This shaft carries the hand's torque from the brake of a 2 t chain hoist, through the hollow liftwheel, to the gears behind it. It is fitted from the back. Positions are from the load chain's plane, plus toward the handwheel.

- Back bush: bore 8 mm, -79.5 to -74; closed floor at -81.
- Two opposite gears: 64 teeth, module 1.25, shift 0.35, 46 mm centres, -73.7 to -63.7; ratio 8:1.
- Liftwheel: bore 21 mm up to a ledge at 20, then 18.5 mm.
- Needle bearing: bore 18 mm, 23 to 35.
- Pressure disc: seats at 36, ends at 59. Brake hub: full thread from 67.4 to 83.9. Both take a right-hand Tr 16 x 8 P4, two starts.
- Stop washer: hexagon 10 mm, 88.8 to 94.8, then an M8 castle nut with a 2 mm split pin at 102.5. A cap closes the end at 108.6.

Torque reaches 30 N m, when the limiter slips, at about 80 rpm. Make 4,000 a year.

The pinion is cut into the shaft: eight teeth for the 8:1 ratio, with a profile shift of 0.5. I stop them at 13.4 mm across, since at full height they would end in a point. The two opposite gears cancel each other's side forces, so the weak section, the 8.1 mm tooth root, sees torsion alone: 16 x 30,000 / (π x 8.1³) = 288 MPa. That calls for 16MnCr5, case hardened. In front of the teeth, 14 mm of plain shaft lets the hob run out without a neck.

A 20.5 mm collar passes the liftwheel's bore and stops 0.6 mm short of its ledge, which limits forward travel. The 18 mm bearing journal ends in the shoulder that seats the pressure disc. A neck of 11.2 mm with 1.5 mm radii follows, where the thread starts cleanly.

The front end steps down to the washer's hexagon and the M8 thread. The shaft is turned from bar, and its journals are ground. The M8 thread stays soft, so that it doesn't turn brittle.

The part in CadQuery (millimetres):

```python
"""Drive shaft."""

import math
import cadquery as cq

BODY_DEPTH = 194
CAP_FRONT = 111
PLATE_T = 6


def polar(r, degrees):
    return r * math.cos(math.radians(degrees)), r * math.sin(math.radians(degrees))


NEEDLE_BORE = 18
NEEDLE_W = 12
LIFT_BORE = 21
LIFT_WEB = 20
NEEDLE_Z = 23
PRESSURE_ANGLE, BACKLASH, PINION_TEETH, PINION_SHIFT = 20, 0.08, 8, 0.5
FAST_MODULE = 1.25
FAST_W = 10
FAST_PINION_D = 13.4
RUN_OUT = 14  # plain shaft in front of the fast pinion, in which the hob runs out; the gaps end square
END_BUSH = (8, 10, 15, 5.5)
BUSH_FLANGE = 1
CASE_T = 2
CASE_FLOOR = CAP_FRONT - BODY_DEPTH + CASE_T
BUSH_Z, SHAFT_BACK = CASE_FLOOR + PLATE_T, CASE_FLOOR + 0.8
FAST_Z = BUSH_Z + BUSH_FLANGE + 0.3
TEETH_END = FAST_Z + FAST_W + 1
COLLAR_Z = LIFT_WEB - 0.6
THREAD_D = 16
THREAD_LEAD = 8
THREAD_TIP = 1.4
THREAD_ANGLE = 30
THREAD_ROOT = 11.5
RELIEF_D = 11.2
RELIEF_L = 7
RELIEF_R = 1.5
FLANGE_T = 6
LINING_T = 3
RATCHET_T = 4.8
HUB_L = 33.5
BRAKE_OPEN, STOP_GAP = 45, 2.5  # the hub unscrews so many degrees; then its lug meets the stop washer's finger, and their faces stay apart
STOP_T = 6
STOP_TURN = 90 + BRAKE_OPEN
KEY_D, KEY_AF, END_THREAD, END_THREAD_L = 11.4, 10, 8, 11.5  # the stop washer sits on a hexagon
DISC_Z = NEEDLE_Z + NEEDLE_W + 1
THREAD_Z = DISC_Z + RELIEF_L / 2  # where the shaft's thread grooves begin
RATCHET_Z = DISC_Z + FLANGE_T + LINING_T
HUB_Z = RATCHET_Z + RATCHET_T + LINING_T
STOP_Z = HUB_Z + HUB_L + STOP_GAP
SHAFT_STEP = STOP_Z + STOP_T
SPLIT_PIN_Z = SHAFT_STEP + 7.7


def flank(module, teeth, shift, tip_d):
    """Points (radius, degrees from the tooth's middle) up one involute flank, from the root to the tip."""
    def involute(angle):
        return math.tan(angle) - angle

    alpha, pitch = math.radians(PRESSURE_ANGLE), module * teeth / 2
    base, root = pitch * math.cos(alpha), pitch + (shift - 1.25) * module
    half = (module * (math.pi / 2 + 2 * shift * math.tan(alpha)) - BACKLASH) / (2 * pitch) + involute(alpha)
    radii = [root] + [base + (tip_d / 2 - base) * (step / 5) ** 1.5 for step in range(6)]
    return [(r, math.degrees(half - involute(math.acos(min(base / r, 1))))) for r in radii]


def tooth_gaps(module, teeth, shift, tip_d):
    """What the hob takes out; a tooth stands on +x."""
    points, step = flank(module, teeth, shift, tip_d + 0.1), 360 / teeth
    near = [polar(r, angle) for r, angle in points]
    far = [polar(r, step - angle) for r, angle in reversed(points)]
    gap = (
        cq.Workplane("XY", origin=(0, 0, FAST_Z))
        .moveTo(*near[0])
        .lineTo(*near[1])
        .spline(near[2:], includeCurrent=True)
        .lineTo(*polar(tip_d / 2 + 2 * module, step / 2))
        .lineTo(*far[0])
        .spline(far[1:-1], includeCurrent=True)
        .lineTo(*far[-1])
        .threePointArc(polar(points[0][0], step / 2), near[0])
        .close()
        .extrude(TEETH_END - FAST_Z)
    )
    gaps = gap
    for tooth in range(1, teeth):
        gaps = gaps.union(gap.rotate((0, 0, 0), (0, 0, 1), tooth * step))
    return gaps


def thread_grooves(root, crest, first):
    """The turns of both grooves of the brake thread, from z = first."""
    mouth = crest + 0.4
    tip = THREAD_TIP / 2
    wide = tip + (mouth - root) / 2 * math.tan(math.radians(THREAD_ANGLE / 2))
    helix = cq.Workplane(obj=cq.Wire.makeHelix(THREAD_LEAD, THREAD_LEAD, root / 2))
    turn = (
        cq.Workplane("XZ")
        .polyline([(root / 2, -tip), (mouth / 2, -wide), (mouth / 2, wide), (root / 2, tip)])
        .close()
        .sweep(helix, isFrenet=True)
    )
    return [
        turn.rotate((0, 0, 0), (0, 0, 1), start).translate((0, 0, first + count * THREAD_LEAD))
        for start in (0, 180)
        for count in range(8)
    ]


def drive_shaft_blank():
    journal, plain, end = END_BUSH[0] - 0.04, TEETH_END + RUN_OUT, SHAFT_STEP + END_THREAD_L
    relief_end = DISC_Z + RELIEF_L
    return (
        cq.Workplane("XZ")
        .moveTo(0, SHAFT_BACK)
        .lineTo(journal / 2 - 0.5, SHAFT_BACK)
        .lineTo(journal / 2, SHAFT_BACK + 0.5)
        .lineTo(journal / 2, FAST_Z)
        .lineTo(FAST_PINION_D / 2, FAST_Z)
        .lineTo(FAST_PINION_D / 2, plain)
        .lineTo(THREAD_D / 2, plain + 4)
        .lineTo(THREAD_D / 2, COLLAR_Z - 8)
        .lineTo((LIFT_BORE - 0.5) / 2, COLLAR_Z - 4)
        .lineTo((LIFT_BORE - 0.5) / 2, COLLAR_Z)
        .lineTo(NEEDLE_BORE / 2, COLLAR_Z)
        .lineTo(NEEDLE_BORE / 2, DISC_Z)
        .lineTo(RELIEF_D / 2 + RELIEF_R, DISC_Z)
        .tangentArcPoint((RELIEF_D / 2, DISC_Z + RELIEF_R), relative=False)
        .lineTo(RELIEF_D / 2, relief_end - RELIEF_R)
        .tangentArcPoint((RELIEF_D / 2 + RELIEF_R, relief_end), relative=False)
        .lineTo(THREAD_D / 2, relief_end)
        .lineTo(THREAD_D / 2, STOP_Z - 1)
        .lineTo(THREAD_D / 2 - 1, STOP_Z)
        .lineTo(KEY_D / 2, STOP_Z)
        .lineTo(KEY_D / 2, SHAFT_STEP - 0.4)
        .lineTo(KEY_D / 2 - 0.4, SHAFT_STEP)
        .lineTo((END_THREAD - 1.8) / 2, SHAFT_STEP)
        .lineTo((END_THREAD - 1.8) / 2, SHAFT_STEP + 2)
        .lineTo(END_THREAD / 2, SHAFT_STEP + 2)
        .lineTo(END_THREAD / 2, end - 0.8)
        .lineTo(END_THREAD / 2 - 0.8, end)
        .lineTo(0, end)
        .close()
        .revolve(360, (0, 0, 0), (0, 1, 0))
    )


shaft = drive_shaft_blank().cut(tooth_gaps(FAST_MODULE, PINION_TEETH, PINION_SHIFT, FAST_PINION_D))

for groove in thread_grooves(THREAD_ROOT, THREAD_D, THREAD_Z):
    shaft = shaft.cut(groove)

around_key = (
    cq.Workplane("XY", origin=(0, 0, STOP_Z))
    .circle(THREAD_D / 2)
    .polygon(6, (KEY_AF - 0.06) / math.cos(math.radians(30)))
    .extrude(STOP_T)
    .rotate((0, 0, 0), (0, 0, 1), STOP_TURN)
)
split_pin_hole = cq.Workplane("YZ", origin=(-END_THREAD, 0, SPLIT_PIN_Z)).circle(1).extrude(2 * END_THREAD)

result = shaft.cut(around_key).cut(split_pin_hole)
```
